This is the visible face of an oven drawer. It closes a recess in the case and carries the handle, the window and the drawer's supports. Dimensions in mm, x from the middle, z up from the recess's lower edge.

- Recess: 425 wide, 125 high, 20 deep. The front is flush with the case sides, runs free above and below, and stops the drawer against the recess's back.
- Panes of 152 x 52 lie behind it, centred at z 90, and need support all round.
- Handle: M4 screws at x ±64, z 42. They must not touch the front, which is hotter than the handle. At each screw a laminate pad, 9 x 14 and 1.5 thick, lies on either side of the front, under the handle's foot and under the screw's head.
- Twelve steel posts, 12 across, stand on its back: x ±92 and ±135 at z 90; x ±80 and ±135 at z 42; x ±171.3 at z 22 and 58.
- Pull on the handle: 200 N.
- The face may average 80 °C and reach about 105 °C by the window. It must look good and wipe clean.
- 2,000 a year.

The posts are welded on and the face is painted, so I use DC01 steel, 1 mm thick, laser cut, folded and coated with gloss powder.

The face is 425 x 123, which leaves 1 mm above and below. Flanges on all four edges reach 20 mm back. They stiffen the sheet, hide the door's filling and land on the back of the recess as the drawer's stop. They run on to the corners, where only small bend reliefs stay open.

The window is 140 x 40 with 10 mm corners, so the front pane is backed by 6 mm of steel along every edge. The handle holes are 5 mm, which leaves 0.5 mm round a centred M4 screw. From each hole's centre to the nearest post's edge is 10 mm, so the thin sheet carries the handle's pull over a short distance only.

CAD program (CadQuery, mm):

```python
"""Drawer front. Here z runs up from the bench, 40 below the recess's lower edge; y runs back from the face."""

import cadquery as cq

BACK = (0, 1, 0)
SIDES = (1, -1)
SLEEVE_BORE = 5
WIDTH = 425
HALF = WIDTH / 2
CASE_T = 1
SILL_Z = 40
NOSE_Z = 165
NOTCH = 20  # the recess between sill and nose, which takes the drawer front
DOOR_GAP = 1
DOOR_H = NOSE_Z - SILL_Z - 2 * DOOR_GAP
DOOR_Z = (NOSE_Z + SILL_Z) / 2
WINDOW_W, WINDOW_H, WINDOW_R = 140, 40, 10
WINDOW_Z = 130
HANDLE_PITCH = 128  # M4 at 128, the furniture standard
HANDLE_Z = 82


def fold(middle, web, length, high, t):
    """A square flange toward the back, inside radius t. middle lies on the sharp outer corner; web points away from it, into the plate."""
    normal = cq.Vector(web).cross(cq.Vector(BACK))
    return (
        cq.Workplane(cq.Plane(origin=middle, xDir=web, normal=normal))
        .moveTo(0, high)
        .lineTo(0, 2 * t)
        .tangentArcPoint((2 * t, 0), relative=False)
        .lineTo(3 * t, 0)
        .lineTo(3 * t, t)
        .lineTo(2 * t, t)
        .tangentArcPoint((t, 2 * t), relative=False)
        .lineTo(t, high)
        .close()
        .extrude(length / 2, both=True)
    )


t = CASE_T
window = (
    cq.Workplane("XY")
    .box(WINDOW_W, 4 * t, WINDOW_H)
    .edges("|Y")
    .fillet(WINDOW_R)
    .translate((0, 0, WINDOW_Z))
)

# the flat of the plate, up to the bends, with square reliefs at the corners
front = (
    cq.Workplane("XZ", origin=(0, t, DOOR_Z))
    .rect(WIDTH - 4 * t, DOOR_H - 4 * t)
    .extrude(t)
    .rarray(WIDTH, DOOR_H, 2, 2)
    .rect(5 * t, 5 * t)
    .cutBlind(t)
    .pushPoints([(s * HANDLE_PITCH / 2, HANDLE_Z - DOOR_Z) for s in SIDES])
    .circle(SLEEVE_BORE / 2)
    .cutBlind(t)
    .cut(window)
)

# the flanges stop 2.5 t short of the corners
for s in SIDES:
    front = front.union(fold((s * HALF, 0, DOOR_Z), (-s, 0, 0), DOOR_H - 5 * t, NOTCH, t))
    front = front.union(fold((0, 0, DOOR_Z + s * DOOR_H / 2), (0, 0, -s), WIDTH - 5 * t, NOTCH, t))

# the flanges run on to the corners, where small reliefs stay
corners = cq.Workplane("XZ", origin=(0, NOTCH, DOOR_Z))
front = front.union(
    corners.rarray(WIDTH - 3 * t, DOOR_H - t, 2, 2).rect(3 * t, t).extrude(NOTCH - 2 * t)
)
front = front.union(
    corners.rarray(WIDTH - t, DOOR_H - 4 * t - 0.2, 2, 2).rect(t, 2 * t - 0.2).extrude(NOTCH - 2 * t)
)

result = front
```
